A screw cap closes the nozzle of a reagent dispenser between uses and has to seal against 19 bar if someone presses the pump with the cap on. With the nozzle's tip as zero and heights upward, the tip is Ø2.8 and widens by 0.13 mm per millimetre up to 9 mm; a 6 × 1.5 mm male thread runs from 10 to 16 mm; the spout's collar begins at 19 mm. A tether's loop, Ø11.2 inside, Ø14 outside and 1.2 mm thick, sits at 14.3 mm. The cap must turn freely in it, tilt a little and never come out. Fingers turn it, drops of strong reagent touch its inside, and it is autoclaved open at 121 °C. Production is 20,000 a year.

The seal is the nozzle's own taper. The cap's socket has the same slope but is 0.08 mm smaller, so it wedges over the last 0.6 mm of travel and grips 2.5 mm of the tip. At 19 bar the thrust is only about 15 N, which the thread carries. The thread has a turn to spare, so the taper always seats first.

The loop runs in a groove 2.3 mm wide and Ø10.3 at its root, with room to turn and tilt. A Ø13 rim above keeps it in. The shoulder below is Ø11.7, so the loop snaps over it once and stays.

The cap is 19 mm long and narrows downward, with six flutes for the fingers. It ends 2.1 mm below the collar.

PP is cheap, slightly springy and fit for the autoclave, though drops of strongly oxidising acid will age it. An unscrewing core forms the thread, and two slides the groove.

The model, in OpenSCAD:

```openscad
// Spout cap. Its taper wedges on the nozzle's tip while the thread still has a turn to spare.
// The solid's zero is the cap's lower end, 2.1 mm below the nozzle's tip. NOZZLE_Z, SPOUT_CAP_Z and LOOP_Z
// count from the underside of the dispenser's bottle ring, and NOZZLE_THREAD from the tip.

$fn = 96;

PRESS = 0.08;  // on the diameter, by which the socket is smaller than the nozzle's tip
NOZZLE_D = 6;
NOZZLE_Z = 15.5;
NOZZLE_THREAD = [10, 14.5];
// the tip's cone, on the diameter, and the length of it that wedges in the cap
TIP_D = 2.8;
TIP_TAPER = 0.13;
TIP_SEAT = 2.5;
SPOUT_CAP_Z = 13.4;
SPOUT_CAP_H = 19;
SPOUT_CAP_D = 13;
SPOUT_CAP_FLUTES = 6;
LOOP_Z = 29.8;
LOOP_D = 11.2;
LOOP_T = 1.2;
LOOP_GROOVE = [LOOP_Z - SPOUT_CAP_Z - LOOP_T / 2 - 1, LOOP_Z - SPOUT_CAP_Z + LOOP_T / 2 + 0.1];  // with room for the loop to tilt

// The arc that rounds the outer corner b, between a and c, of an anticlockwise outline.
function arc(a, b, c, radius, steps = 16) =
    let (
        u = (a - b) / norm(a - b),
        v = (c - b) / norm(c - b),
        half = acos(u * v) / 2,
        centre = b + (u + v) / norm(u + v) * radius / sin(half),
        first = b + u * radius / tan(half) - centre,
        from = atan2(first.y, first.x),
        sweep = 180 - 2 * half
    )
    [for (i = [0 : steps])
        let (angle = from + sweep * i / steps)
        centre + radius * [cos(angle), sin(angle)]];

// A solid round z from [radius, z] corners; rounds: [corner's index, radius].
module turned(corners, rounds = []) {
    rotate_extrude()
        polygon([
            for (i = [0 : len(corners) - 1])
                let (radii = [for (round = rounds) if (round[0] == i) round[1]])
                each len(radii) == 0
                    ? [corners[i]]
                    : arc(corners[i - 1], corners[i], corners[i + 1], radii[0])
        ]);
}

// A cutter for grip grooves: round at its lower end.
module flute(radius, length) {
    turned([[0, 0], [radius, 0], [radius, length], [0, length]], rounds = [[1, 0.9 * radius]]);
}

r = SPOUT_CAP_D / 2;
tip = NOZZLE_Z - SPOUT_CAP_Z;
thread = NOZZLE_D / 2;
groove = LOOP_D / 2 - 0.45;
taper = [for (z = [TIP_SEAT, -0.7]) [(TIP_D - PRESS + z * TIP_TAPER) / 2, tip + z]];
low = LOOP_GROOVE[0];
high = LOOP_GROOVE[1];
start = tip + NOZZLE_THREAD[0];
end = tip + NOZZLE_THREAD[1];

difference() {
    turned(
        [
            [0, 0], [3.4, 0], [4, 9.5], [5.4, 13],
            [LOOP_D / 2 + 0.25, low], [groove, low], [groove, high], [r, high], [r, SPOUT_CAP_H],
            [r - 1.5, SPOUT_CAP_H], [thread + 0.7, end], [thread, end], [thread, start - 1.5],
            [2.3, start - 2.5], [2.1, tip + TIP_SEAT + 1],
            each taper, [0, tip - 0.7]
        ],
        rounds = [[1, 0.8], [3, 6], [8, 0.6]]
    );
    for (i = [0 : SPOUT_CAP_FLUTES - 1])
        rotate([0, 0, i * 360 / SPOUT_CAP_FLUTES])
            translate([4.9, 0, 9.2])
                rotate([0, 183.5, 0])
                    flute(1.4, 11);
}
```
